A servo motor drives a robot's elbow through a first gear pair, and this is the small gear of the pair. The motor's shaft is 24 mm, stands 45 out from the motor's face with a shoulder at 10, and has an 8 mm key rising to 15 from the axis and an M8 thread in its end. The wheel has 84 teeth of module 2, lies 108 mm away, and its 22 mm face runs from 28 to 50 mm off the motor's face. Torque is 12 N m rated and about 28 at peak, at up to 3,860 rpm, in grease, reversing all day. The gear goes in with the motor through a 61 mm hole. 800 are needed each year, and the shop cannot grind tooth flanks.

The centre distance and the wheel fix 24 teeth of module 2, which gives a tip diameter of 52 that passes the 61 mm hole. Peak torque puts 28 / 0.024 = 1.17 kN on the teeth. They reverse all day, so the gear is 16MnCr5, hobbed and case-hardened. Since the flanks stay as quenched, each tooth is cut 0.08 mm thin. Only the bore is ground afterwards.

A 40 mm hub, 18 long, carries the teeth out to the wheel. It is smaller than the 43 mm root circle, so the hob runs out freely. The broached keyway leaves about 6 mm of steel under the teeth.

The bore is 36 long on 35 mm of shaft, so a washer on the end screw clamps the gear against the shoulder and not the shaft's own end. A 30 mm recess, 4 deep, takes that washer.

The part in CadQuery (millimetres):

```python
"""Pinion of J3, the elbow. z = 0 is its end on the shaft's shoulder, 10 mm off the motor's face, and z points away from the motor."""

import math
import cadquery as cq


def polar(radius, angle):
    return radius * math.cos(math.radians(angle)), radius * math.sin(math.radians(angle))


LEAD_IN = 0.5
BACKLASH = 0.08

# The motor's shaft
SHAFT_D, SHOULDER, SHAFT_END = 24, 10, 45
KEY, KEY_TOP = 8, 15

MODULE, TEETH, WIDTH = 2, 24, 22
J3_GEAR_FROM = 28  # from the motor's face
KEYWAY_PLAY = 0.3  # DIN 6885


def flank(module, teeth, backlash=BACKLASH, addendum=1.02):
    """(radius, half the tooth's angle) at the root, the pitch circle and the tip of a 20 degree involute."""
    pitch_r = module * teeth / 2
    base_r = pitch_r * math.cos(math.radians(20))

    def involute(r):
        angle = math.acos(min(base_r / r, 1))
        return math.tan(angle) - angle
    half = (math.pi * module / 2 - backlash) / (2 * pitch_r) + involute(pitch_r)
    return [(r, math.degrees(half - involute(r))) for r in (pitch_r - 1.25 * module, pitch_r, pitch_r + addendum * module)]


def toothed(module, teeth):
    """The outline of all teeth; one stands on +x."""
    (root, a), (pitch, b), (tip, c) = flank(module, teeth)
    step = 360 / teeth
    outline = cq.Workplane("XY").moveTo(*polar(root, -a))
    for k in range(teeth):
        t = k * step
        if k:
            outline = outline.lineTo(*polar(root, t - a))
        outline = (
            outline.threePointArc(polar(pitch, t - b), polar(tip, t - c))
            .lineTo(*polar(tip, t + c))
            .threePointArc(polar(pitch, t + b), polar(root, t + a))
        )
    return outline.close()


# The bore ends just past the shaft, so that the end screw clamps.
hub_r = (2 * SHAFT_D - 8) / 2
tip_r = MODULE * (TEETH + 2) / 2
bore_r = SHAFT_D / 2
recess_r = bore_r + 3
bore_end = SHAFT_END - SHOULDER + 1
start = J3_GEAR_FROM - SHOULDER
end = start + WIDTH

# (radius, z), with a lead-in on every outside corner
profile = [
    (hub_r - LEAD_IN, 0),
    (hub_r, LEAD_IN),
    (hub_r, start),
    (tip_r - LEAD_IN, start),
    (tip_r, start + LEAD_IN),
    (tip_r, end - LEAD_IN),
    (tip_r - LEAD_IN, end),
    (recess_r + LEAD_IN, end),
    (recess_r, end - LEAD_IN),
    (recess_r, bore_end),
    (bore_r + LEAD_IN, bore_end),
    (bore_r, bore_end - LEAD_IN),
    (bore_r, LEAD_IN),
    (bore_r + LEAD_IN, 0),
]
blank = cq.Workplane("XZ").polyline(profile).close().revolve(360, (0, 0), (0, 1))

# The hub lies inside the root circle, so only the gear's rim is toothed.
teeth = toothed(MODULE, TEETH).extrude(end)

keyway = cq.Workplane("XY").box(KEY_TOP + KEYWAY_PLAY, KEY, end, centered=(False, True, False))

result = blank.intersect(teeth).cut(keyway)
```
